We need 20 a year of the shank half of an inner ankle hinge, for a passive exoskeleton worn against the skin. Distances are from the leg's middle plane, heights from the ankle axis: nothing may come closer than 45 mm, where the ankle bone moves; a strut's inner face lies 49 mm out, opening 1.5° toward the front, and two M4 screws at 20 and 28 mm height come through it and reach 3.7 mm further; the strut thickens inward from 34.5 mm, where the 3 mm radius of its shoulder begins. On the axis the part runs in an 8 mm flanged bush from 48.9 to 54.4 mm, whose bore has a 0.5 mm chamfer at the flange, then passes a heel lever and a 1.5 mm thrust washer that bears on the lever at 61 mm, and an M4 × 8 screw with a 0.8 mm washer retains it with 0.4 mm of end play in all; it carries about 100 N at each stride and 170 N at worst.

With only 4 mm between ankle bone and strut, there is no room for a pivot bolt's head on the inside. So leaf and pivot are one piece of 7075-T6, milled from both sides, and nothing stands proud of the inner face.

The pivot is 7.95 mm in diameter and ends 62.7 mm out. Its retaining washer then tightens on metal, and the thrust washer keeps its play. At the root, 170 N × 3 mm on a solid section of 49 mm³ is only 10 MPa; a 0.5 mm fillet eases the corner. The M4 thread is 8.5 mm deep, and its drilled core stops before the root.

The knuckle is 3.7 mm thick, which leaves 0.2 mm to the bush's flange. Above it the seat follows the strut's 1.5° and is about 4 mm thick, so both screws end below the inner face. The tongue ends at 34 mm, clear of the strut's shoulder.

Sharp edges on the inner face would chafe the ankle, both round its outline and at the two screw holes that open in it. So the outline has a 0.5 mm radius, and the holes are countersunk to 4.4 mm, which breaks their edges by 0.2 mm.

CAD program (CadQuery, mm):

```python
"""Medial upper leaf, lying on its inner face.

z = 0 is 45 mm from the leg's middle plane, and z points away from the leg; x is forward and y up from the ankle axis.
The strut is glued inside a shell round the calf, the shank frame, whose inner surface places the leaf's seat and screws.
"""

import math
import cadquery as cq

DRAFT_ANGLE = 1.5  # the strut opens by this toward the front
HINGE_HALF = 51.5
TRUSS_GLUE = 0.2
HINGE_LAP = (37.5, 2.3)
M4 = 4
LEAF_INNER, KNUCKLE_FACE, PIVOT_SEAT = 45, 48.7, 61
KNUCKLE_R, KNUCKLE_RELIEF, TONGUE_R = 8, 20, 6
UPRIGHT_SCREWS = (20, 28)
PIVOT_D, PIVOT_FIT, PIVOT_ROOT = 8, 0.05, 0.5  # each pivot is one piece with its upper leaf, and hard anodised
PIVOT_THREAD = 8.5
PIVOT_CORE = (3.3, 10.5)
THRUST_WASHER, PIVOT_PLAY = (8.2, 15, 1.5), 0.4  # thrust washer GTM-0815-015, and the hinge's end play
PIVOT_END = PIVOT_SEAT + THRUST_WASHER[2] + PIVOT_PLAY / 2  # the pivot screw tightens its washer on the pivot's end, and clamps no plastic
LEAD_IN = 0.3
INNER_ROUND, MOUTH_D = 0.5, 4.4  # the inner face lies against the ankle: its outline's radius, and its tapped holes' countersinks


def leaf_screws():
    """The upper leaf's tapped holes stand square to its seat."""
    draft = math.radians(DRAFT_ANGLE)
    along, normal = cq.Vector(math.cos(draft), 0, math.sin(draft)), cq.Vector(-math.sin(draft), 0, math.cos(draft))
    shell = HINGE_HALF / math.cos(draft) - LEAF_INNER  # height of the shank frame's inner surface at x = 0
    return [cq.Plane(cq.Vector(0, y, shell) - normal * (TRUSS_GLUE + HINGE_LAP[1]), along, normal) for y in UPRIGHT_SCREWS]


pivot, face, end = (PIVOT_D - PIVOT_FIT) / 2, KNUCKLE_FACE - LEAF_INNER, PIVOT_END - LEAF_INNER
screws = leaf_screws()

# two round lobes joined by their common tangents
tip = UPRIGHT_SCREWS[1]
rise = (KNUCKLE_R - TONGUE_R) / tip
run = math.sqrt(1 - rise**2)
leaf = (
    cq.Workplane("XY")
    .moveTo(KNUCKLE_R * run, KNUCKLE_R * rise)
    .lineTo(TONGUE_R * run, tip + TONGUE_R * rise)
    .threePointArc((0, tip + TONGUE_R), (-TONGUE_R * run, tip + TONGUE_R * rise))
    .lineTo(-KNUCKLE_R * run, KNUCKLE_R * rise)
    .threePointArc((0, -KNUCKLE_R), (KNUCKLE_R * run, KNUCKLE_R * rise))
    .close()
    .extrude(6)
    .faces("<Z")
    .edges()
    .fillet(INNER_ROUND)
)

# the seat, and the knuckle's relief
leaf = leaf.cut(cq.Workplane(screws[0]).rect(100, 100).extrude(10))
leaf = leaf.cut(cq.Workplane("XY", origin=(0, 0, face)).circle(KNUCKLE_RELIEF / 2).extrude(6 - face))

# the pivot
leaf = leaf.union(
    cq.Workplane("XY", origin=(0, 0, face)).circle(pivot).extrude(end - face).faces(">Z").edges().chamfer(LEAD_IN)
)
leaf = (
    leaf.edges("%CIRCLE")
    .filter(lambda e: math.dist((e.radius(), e.Center().z), (pivot, face)) < 0.01)
    .fillet(PIVOT_ROOT)
)
leaf = leaf.cut(cq.Workplane("XY", origin=(0, 0, end)).circle(M4 / 2).extrude(-PIVOT_THREAD))
leaf = leaf.cut(cq.Workplane("XY", origin=(0, 0, end)).circle(PIVOT_CORE[0] / 2).extrude(-PIVOT_CORE[1]))

for screw in screws:
    leaf = leaf.cut(cq.Workplane(screw).workplane(offset=-7).circle(M4 / 2).extrude(8))
    # a right-angled cone that starts 1 mm outside the inner face
    start = screw.origin - screw.zDir * (screw.origin.z + 1)
    mouth = cq.Solid.makeCone(MOUTH_D / 2 + 1, 0, MOUTH_D / 2 + 1, start, screw.zDir)
    leaf = leaf.cut(cq.Workplane(obj=mouth))

result = leaf
```
